After switching a turbomolecular pump off, the user lets air in by hand, without tools. Design the screw that does this and otherwise seals the port. Some users take it out and fit their own G1/8 valve.

The port is in the side of the aluminium rotor housing. Depths are in mm, inward from its spot face:
- spot face 18 across;
- seal recess 15 across, 1.5 deep, for a 9.5 x 2 O-ring;
- G1/8 thread from there to the housing's bore, 12.5 deep;
- stator rings behind it, 12.55 deep, which must not be touched.

Closed, it holds room air against high vacuum (1e-8 mbar at the inlet). Open, it must pass air while the thread still holds it safely, after about three turns. It is used at 5 to 40 °C, often for years. One per pump, 1,500 a year.

The screw is its own valve: unscrewing lifts the O-ring and brings an air hole out of the port.

It is turned from 6061-T6 and anodised black, since bare aluminium would tend to seize in the housing's aluminium thread.

- **Seal.** The 17 mm head seats on the spot face and squeezes the O-ring to 1.5 mm. A 9.73 mm land stretches the 9.5 mm ring slightly, so it comes up with the screw.
- **Air path.** A 1.5 mm cross hole, 2.3 mm under the head, meets a 3 mm hole from the tip. Three turns lift it 3 × 0.907 = 2.7 mm, which brings most of the cross hole above the spot face. About 7 mm of thread still hold. The cross hole lies in a relief, so it doesn't break into the thread.
- **Length.** The 11.5 mm shank ends 1 mm short of the housing's bore and cannot press on the stator rings.
- **Head height.** 7 mm gives fingers a grip.

CAD program (FreeCAD, mm):

```python
"""Vent screw."""

from math import radians, tan
import FreeCAD as App
import Part
from FreeCAD import Vector

EDGE = 0.5
G1_8_D = 9.73
RELIEF_W = 2
RELIEF_OUT = 1.6
GLAND_H = 1.5
VENT_HEAD, VENT_HEAD_H, VENT_L, VENT_HOLE, VENT_CROSS = 17, 7, 11.5, 3, 1.5
LAND_H = GLAND_H - 0.2  # the land inside a face seal


def section(*corners):
    """Half section of a turned piece. A corner is (diameter, z)."""
    points = [Vector(d / 2, 0, z) for d, z in corners]
    return Part.Face(Part.makePolygon(points + points[:1]))


# The knurled head is drawn smooth
relief, neck = G1_8_D - RELIEF_OUT, -LAND_H - RELIEF_W
tip = -LAND_H + VENT_HOLE / 2 / tan(radians(59))
screw = section(
    (VENT_HOLE, -VENT_L), (G1_8_D - 2 * EDGE, -VENT_L), (G1_8_D, -VENT_L + EDGE),
    (G1_8_D, neck), (relief, neck), (relief, -LAND_H), (G1_8_D, -LAND_H),
    (G1_8_D, 0), (VENT_HEAD, 0), (VENT_HEAD, VENT_HEAD_H - 1), (VENT_HEAD - 2, VENT_HEAD_H),
    (0, VENT_HEAD_H), (0, tip), (VENT_HOLE, -LAND_H),
).revolve(Vector(0, 0, 0), Vector(0, 0, 1), 360)

# opens to the air once the seal has lifted
cross = Part.makeCylinder(
    VENT_CROSS / 2, VENT_HEAD, Vector(-VENT_HEAD / 2, 0, neck + RELIEF_W / 2), Vector(1, 0, 0))

result = screw.cut(cross)
Part.show(result)
```
